The inner link of a robot arm is a trough with round ends, R64 at the shoulder and R52 at the elbow 300 mm on. Its lid must close it into a stiff box, with a plain top flush with the link. The seat is 12 mm deep and lies 3 mm inside the outline; it ends in an arc of R50.5 about the elbow's axis. From below, M5 screws rise 7 mm above the seat, six along each edge at 110, 144, 178, 212, 246 and 262 mm from the shoulder, 9.5 mm inside the outline, and two 6 mm pins stand 7 mm proud at 20 mm, 54 mm to each side. A jammed tool twists the link with 98 N m and asks up to 0.8 kN of shear at a screw. The yearly number is 200, and each gram swings with the arm.

Shear has to pass from the link's walls into the lid, so the edge is thick where the screws are and the middle is thin. The lid is milled from 6061-T6: hollowed from below, then faced to 12 mm.

The pocket is 9.5 mm deep and leaves a 2.5 mm skin inside a rim about 12 mm wide, which narrows to 9.3 mm at the middle of the elbow end. It takes out some 0.64 kg.

Each M5 at 8 kN and 0.15 friction grips with 1.2 kN, against the 0.8 kN asked. The threads are blind and 8.5 mm deep; about 1 mm of metal stays above the drill's point, so the top shows no holes. Two reamed holes, 8 mm deep, take the pins at the shoulder, where there are no screws. A gap of 0.2 mm all round lets the lid drop into its seat.

CAD program (build123d, mm):

```python
"""Arm cover. Closes the arm into a box section; it is screwed from below, so that its top stays plain."""

import math
from build123d import *

ARM_LENGTH = 300  # from the shoulder's axis to the elbow's
PITCH = {3: 0.5, 4: 0.7, 5: 0.8, 6: 1, 36: 2}
SLIP = 0.03
ARM_R1 = 64
ARM_R2 = 52
LID_T, LID_SKIN, LID_INSET, LID_GAP, LID_RIM = 12, 2.5, 3, 0.2, 12  # the arm's cover
LID_END_R, LID_CORNER_R = 50.5, 4.5
LID_SCREW_X, LID_DOWEL_X, LID_SCREW_INSET = (110, 144, 178, 212, 246, 262), (20,), 9.5
LID_SCREWS, LID_DOWELS = (
    [(x, side * (ARM_R1 - LID_SCREW_INSET - (ARM_R1 - ARM_R2) * x / ARM_LENGTH)) for x in row for side in (-1, 1)] for row in (LID_SCREW_X, LID_DOWEL_X)
)
LID_THREAD = 8.5
LID_DOWEL_D = 6
LID_DOWEL_DEPTH = 8
ARM_WALL = 5
ARM_POCKET_R = 10
ARM_SEAT_Z = 3
ARM_HUB_T = 16
ARM_ROOT_T = 16
ARM_POCKETS = [(-ARM_R1, 104, ARM_SEAT_Z + ARM_HUB_T), (54, 104, ARM_ROOT_T), (116, 172, ARM_WALL), (184, 240, ARM_WALL)]  # from, to, floor


def turned(*outline):
    """A solid of revolution about z, from its (radius, z) outline."""
    with BuildPart() as solid:
        with BuildSketch(Plane.XZ):
            with BuildLine():
                Polyline(*outline, close=True)
            make_face()
        revolve(axis=Axis.Z)
    return solid.part


def drill_depth(d, thread):
    """Full-diameter depth of the tap drill under a blind thread."""
    return thread + 2 * PITCH[d]


class TappedHole(BasePartObject):
    """A blind metric thread, with the tap drill's run-out and point below it."""

    def __init__(self, d, thread):
        core, depth = (d - PITCH[d]) / 2, drill_depth(d, thread)
        super().__init__(turned((0, 0), (d / 2, 0), (d / 2, -thread), (core, -thread), (core, -depth), (0, -depth - 0.36 * core)), mode=Mode.SUBTRACT)


class DowelHole(BasePartObject):
    """A blind reamed hole, with the drill's run-out and point below it."""

    def __init__(self, d, depth):
        r, core = d / 2, round(d) / 2 - 0.1
        super().__init__(turned((0, 0), (r + 0.3, 0), (r, -0.3), (r, -depth), (core, -depth), (core, -depth - 0.6), (0, -depth - 0.6 - 0.36 * core)), mode=Mode.SUBTRACT)


DOWN = (0, 0, -1)


def facing(point, way):
    """A place on a face whose outward normal is way."""
    return Plane(point, z_dir=way).location


def underneath(points, z):
    return [facing((x, y, z), DOWN) for x, y in points]


def arm_plan(inset=0):
    """Two half-round ends and their tangents."""
    lean = math.asin((ARM_R1 - ARM_R2) / ARM_LENGTH)
    r1, r2 = ARM_R1 - inset, ARM_R2 - inset
    (x1, y1), (x2, y2) = [(x + r * math.sin(lean), r * math.cos(lean)) for x, r in ((0, r1), (ARM_LENGTH, r2))]
    with BuildSketch() as plan:
        with BuildLine():
            Line((x1, -y1), (x2, -y2))
            ThreePointArc((x2, -y2), (ARM_LENGTH + r2, 0), (x2, y2))
            Line((x2, y2), (x1, y1))
            ThreePointArc((x1, y1), (-r1, 0), (x1, -y1))
        make_face()
    return plan.sketch


def lid_plan(inset=0):
    """The arm's cover ends in an arc about the elbow's axis."""
    with BuildSketch() as plan:
        add(arm_plan(LID_INSET + inset))
        with Locations((ARM_LENGTH, 0)):
            Circle(LID_END_R + inset, mode=Mode.SUBTRACT)
        fillet(plan.vertices().group_by(Axis.X)[-1], LID_CORNER_R - inset)
    return plan.sketch


def arm_pocket(x0, x1, inset, corner):
    with BuildSketch() as pocket:
        add(arm_plan(inset))
        with Locations(((x0 + x1) / 2, 0)):
            Rectangle(x1 - x0, 2 * ARM_R1, mode=Mode.INTERSECT)
        fillet(pocket.vertices().filter_by(lambda v: min(abs(v.X - x0), abs(v.X - x1)) < 0.01), corner)
    return pocket.sketch


def lid_pocket():
    return arm_pocket(-ARM_R1, ARM_POCKETS[-1][1], LID_INSET + LID_RIM, ARM_POCKET_R)


with BuildPart() as cover:
    extrude(lid_plan(LID_GAP), amount=LID_T)
    extrude(lid_pocket(), amount=LID_T - LID_SKIN, mode=Mode.SUBTRACT)
    with Locations(underneath(LID_SCREWS, 0)):
        TappedHole(5, LID_THREAD)
    with Locations(underneath(LID_DOWELS, 0)):
        DowelHole(LID_DOWEL_D + SLIP, LID_DOWEL_DEPTH)

result = cover.part
```
